- Upright member in the side of a robot track's carriage. The carriage reaches round a fixed cover, and this piece hangs its outer part from the guide blocks.
- Welded between a sill below and a carrier plate above, 85 mm apart; both are 920 mm long.
- It travels in a 42 mm gap between a fixed beam and the cover's skirt, and must touch neither.
- Three cables up to 14 mm thick cross it at 145, 190 and 235 mm from mid-length. They enter level, 17 mm above the sill, and are already bending upward, radius 42 mm, as they leave.
- Load: 6.5 kN hanging from it, applied 65 mm to one side; twice that if the carriage is loaded at its edge.
- 480 a year.

With 42 mm between beam and skirt, a 25 mm bar leaves 8 mm on one side and 9 mm on the other. I saw it from 25 mm S235 plate, 920 mm long and 85 mm high, so it welds straight to its neighbours; flat bar comes 80 or 90 mm wide, not 85.

One window serves all three cables. It is 110 mm long, centred 190 mm from mid-length, and spans 7 to 69 mm above the sill, which leaves height for the upward bend. Corners of 12 mm radius suit the cutter and keep sharp notches out of the bar.

At the window 810 mm of length remain. The offset load bends it by 6,500 × 65 = 423 N m, over 810 × 25² / 6 = 84,400 mm³: 5 N/mm², or 10 with all the load on one side. Strength is no concern; the bar is there for stiffness.

The window is milled before welding, while the bar still lies flat.

CAD program (CadQuery, mm):

```python
"""Carriage web, drawn lying flat: X runs along the track from mid-length, Y is the height above the sill, Z the thickness from the beam's side to the skirt's."""

import cadquery as cq

CARRIAGE_L, BAR_T = 920, 25
WEB_H = 85
CABLE_PORT_Y = 190

cable_window = (
    cq.Workplane("XY", origin=(CABLE_PORT_Y, 38, -0.5))
    .rect(110, 62)
    .extrude(BAR_T + 1)
    .edges("|Z")
    .fillet(12)
)

result = (
    cq.Workplane("XY")
    .box(CARRIAGE_L, WEB_H, BAR_T, centered=(True, False, False))
    .cut(cable_window)
)
```
